A thumb presses this pusher, on the back of a hand-held pipette, 8 mm down to eject a tip, with 11 N in use and 50 N at worst; it also closes the handle's back, up to 22 mm wide, 8.5 mm behind the axis. From the handle's shoulder and back from the axis, it drives a 10-tooth pinion of module 0.7, shift 0.4 (6.7 mm up, 13.1 mm back) whose centre moves 4 mm, runs and stops in hook grooves 19.2 mm across (0 to 16.5 mm up, 5.6 to 7.05 mm back, 16.8 mm open behind) on either side of the handle's neck, 18.3 mm across, and its 13 mm wide keel, and is held by two handle ledges 14.9 mm apart (59.5 to 79.3 mm down, 7.2 to 8.5 mm back). The sleeve's foot needs guiding (10 to 11.4 mm back, 67 to 73 mm down), its latch must be reachable 61 mm down, and 100,000 a year meet 70% ethanol.

One moulding serves as thumb piece, rack and back cover. It is an ASA shell with walls of about 1.4 mm, wide enough to close the handle, and its thumb face slopes about 20° down towards the back. The two rack bars, 3 mm thick, and the tabs' feet, up to 4.3 mm, are solid: they cool last and may leave sink marks outside, so the first mouldings are to be checked there.

Two tabs 8.5 mm long run in the 16.5 mm grooves, which leaves exactly 8 mm. At the bottom they land on the handle's shoulder: 50 N / (2 × 5.5 mm²) is about 4.5 MPa. They reach 1 mm over the grooves' lips, so the upper end cannot lift off.

At the lower end two claws snap 0.8 mm over the handle's ledges and slide along them. The lips that carry the claws also guide the sleeve's foot, with 0.12 mm of play. A 7 × 3 mm slot gives access to the latch.

The pinion's centre follows at half speed, so only 4 mm of rack rolls past it, and four teeth at 2.2 mm pitch are enough. The claws, strained at assembly, are to be tested with ethanol.

The model, in CadQuery:

```python
"""Pusher.

X runs up the pipette from the end of its tip cone, with the handle's shoulder at SHOULDER_X; the axis is at z = 0 and the back faces -Z."""

import math
import cadquery as cq

DRAFT = 0.01  # mm a mm
PLAY = 0.1
HANDLE_X = 106
SHOULDER_X = 185.3
SEAM_Z = -8.5
KEEL = 6.5
RUNNER_Y, RUNNER_Z = 7.45, -7.2  # the inner edge and the top of the ledges on which the pusher's lower end runs
PUSHER_ROWS = [(HANDLE_X, 10.6, 15.1), (118, 11, 15.5), (132, 11.3, 15.9), (146, 11.5, 16.2), (160, 11.5, 16.5), (172, 11.5, 16.7),
               (181, 11.5, 17), (187, 11.4, 17.7), (193, 11.3, 19.9), (199, 11.1, 22.3), (205, 11, 24.5)]
RIM_Z, PUSHER_WALL, EJECT = SEAM_Z - 0.2, 1.4, 8
THUMB = [(204.3, RIM_Z), (198.3, -25)]
BEVEL = [(HANDLE_X, 12.6), (113, 15.9)]
MOUTH, MOUTH_X = (9.2, 13.95), 124  # the pusher's inside where it slides over the sleeve's foot
TAB_X, TAB_LENGTH, TAB_TOP = SHOULDER_X + EJECT, 8.5, -5.7
CLAW_X, CLAW_LENGTH, CLAW = 115, 6, 0.8
FOOT_TOP = -10
LATCH_X = 122.5
GEAR_MODULE = 0.7
GEAR_TEETH = 10
GEAR_SHIFT = 0.4
GEAR_X = 192
GEAR_Z = -13.1
GEAR_HALF = 3.6
GEAR_R = GEAR_MODULE * GEAR_TEETH / 2


def along(points, x0, x1):
    """Extrudes an outline of (y, z) from x0 to x1."""
    return cq.Workplane("YZ", origin=(x0, 0, 0)).polyline(points).close().extrude(x1 - x0)


def across(points, y0, y1):
    """Extrudes an outline of (x, z) from y0 to y1."""
    return cq.Workplane("XZ", origin=(0, y0, 0)).polyline(points).close().extrude(y0 - y1)


def block(xs, ys, zs, draft=0.0):
    """A block between limits, which narrows by draft from the first z to the second."""
    (x0, x1), (y0, y1), (z0, z1) = xs, ys, zs
    inset = draft * (z1 - z0)
    return (
        cq.Workplane("XY", origin=((x0 + x1) / 2, (y0 + y1) / 2, z0))
        .rect(x1 - x0, y1 - y0)
        .workplane(offset=z1 - z0)
        .rect(x1 - x0 - 2 * inset, y1 - y0 - 2 * inset)
        .loft(ruled=True)
    )


def oval(x, half, up, down):
    """The grip's section: nearly elliptic above its widest line, fuller below. It runs round the back."""
    points = []
    for k in range(2, 23):
        c, s = -math.sin(k * math.pi / 12), math.cos(k * math.pi / 12)
        high, power = (up, 2.3) if s > 0 else (down, 3)
        r = (abs(c) ** power + abs(s) ** power) ** (-1 / power)
        points.append(cq.Vector(x, half * r * c, high * r * s))
    curve = cq.Edge.makeSpline(points, parameters=list(range(21)))
    return cq.Wire.assembleEdges([curve, cq.Edge.makeLine(points[-1], points[0])])


def loft(sections):
    """A smooth solid through the sections."""
    return cq.Workplane(obj=cq.Solid.makeLoft(sections))


def rack(gaps, back):
    """The rack below the ejector pinion, with a tooth each side of the gaps, on a bar that reaches to z = back."""
    pitch, slope, line = math.pi * GEAR_MODULE, math.tan(math.radians(20)), GEAR_Z - (GEAR_R + GEAR_SHIFT * GEAR_MODULE)
    half, tip, root = pitch / 4 - 0.03, 0.97 * GEAR_MODULE, GEAR_MODULE
    tooth = [(-half - slope * root, root), (-half + slope * tip, -tip), (half - slope * tip, -tip), (half + slope * root, root)]
    teeth = [(GEAR_X + (k + 0.5) * pitch + u, line - v) for k in range(gaps[0] - 1, gaps[1] + 1) for u, v in tooth]
    return [*teeth, (teeth[-1][0] - 0.1, back), (teeth[0][0] + 0.1, back)]


def bevel():
    """The cone that rounds the lower end of the pipette's back."""
    return (
        cq.Workplane("XY")
        .polyline([*BEVEL, (BEVEL[1][0], 20), (HANDLE_X, 20)])
        .close()
        .revolve(360, (0, 0, 0), (1, 0, 0))
    )


def thumb_face(inset):
    """The side outline of all that lies beyond the pusher's thumb face, moved in by inset."""
    (x0, z0), (x1, z1) = THUMB
    return [(x0 - inset, z0), (x1 - inset, z1), (210, z1), (210, z0)]


def mouth(x):
    """The pusher's inside section near its lower end."""
    half, depth = [size + DRAFT * (MOUTH_X - x) for size in MOUTH]
    return oval(x, half, depth, depth)


def make_pusher():
    # claws that snap over the handle's ledges, on lips that guide the sleeve's foot, and tabs that run under the hook
    shank, barb, catch = RUNNER_Y - PLAY, RUNNER_Y + CLAW, RUNNER_Z + PLAY
    claw = [(6.15, FOOT_TOP + 0.12), (8.8, FOOT_TOP + 0.12), (9.2, RIM_Z), (shank, RIM_Z), (shank, catch), (barb, catch), (barb, catch + 0.3),
            (shank - 0.1, TAB_TOP), (6.25, TAB_TOP)]
    tab = [(KEEL + 0.21, RIM_Z), (8.25, RIM_Z), (8.25, -6.95), (9.45, -6.95), (9.45, TAB_TOP), (7.4, TAB_TOP), (KEEL + 0.21, -6.6)]

    hollow = (
        loft([oval(x, half - PUSHER_WALL, 11, depth - PUSHER_WALL) for x, half, depth in PUSHER_ROWS])
        .intersect(block((MOUTH_X, 210), (-13, 13), (-25, RIM_Z)))
        .cut(across(thumb_face(1.6), -13, 13))
    )
    # twin racks and the tabs' feet
    bar = across(rack((0, 2), -25), 0.5, GEAR_HALF - PLAY)
    foot = block((TAB_X - 0.16, TAB_X + TAB_LENGTH + 0.16), (KEEL + 0.05, 13), (-24.7, RIM_Z), DRAFT)
    for tool in (bar, foot):
        hollow = hollow.cut(tool).cut(tool.mirror("XZ"))

    pusher = (
        loft([oval(x, half, 12, depth) for x, half, depth in PUSHER_ROWS])
        .intersect(block((100, 210), (-13, 13), (-30, RIM_Z)))
        .cut(across(thumb_face(0), -13, 13))
    )
    pusher = (
        pusher.faces(">X").edges("<Z").fillet(2)
        .cut(bevel())
        .cut(across([(100, RIM_Z), (109.4, RIM_Z), (112.5, -17), (100, -17)], -13, 13))
        .cut(loft([mouth(HANDLE_X), mouth(MOUTH_X)]))
        .cut(hollow)
    )
    for side in (1, -1):
        pusher = (
            pusher
            .union(along([(side * y, z) for y, z in claw], CLAW_X, CLAW_X + CLAW_LENGTH))
            .union(along([(side * y, z) for y, z in tab], TAB_X, TAB_X + TAB_LENGTH))
        )
    # slot through which the sleeve's latch is pressed
    slot = cq.Workplane("XY", origin=(LATCH_X + 2, 0, -13)).slot2D(7, 3).extrude(-4)
    return pusher.cut(slot)


result = make_pusher()
```
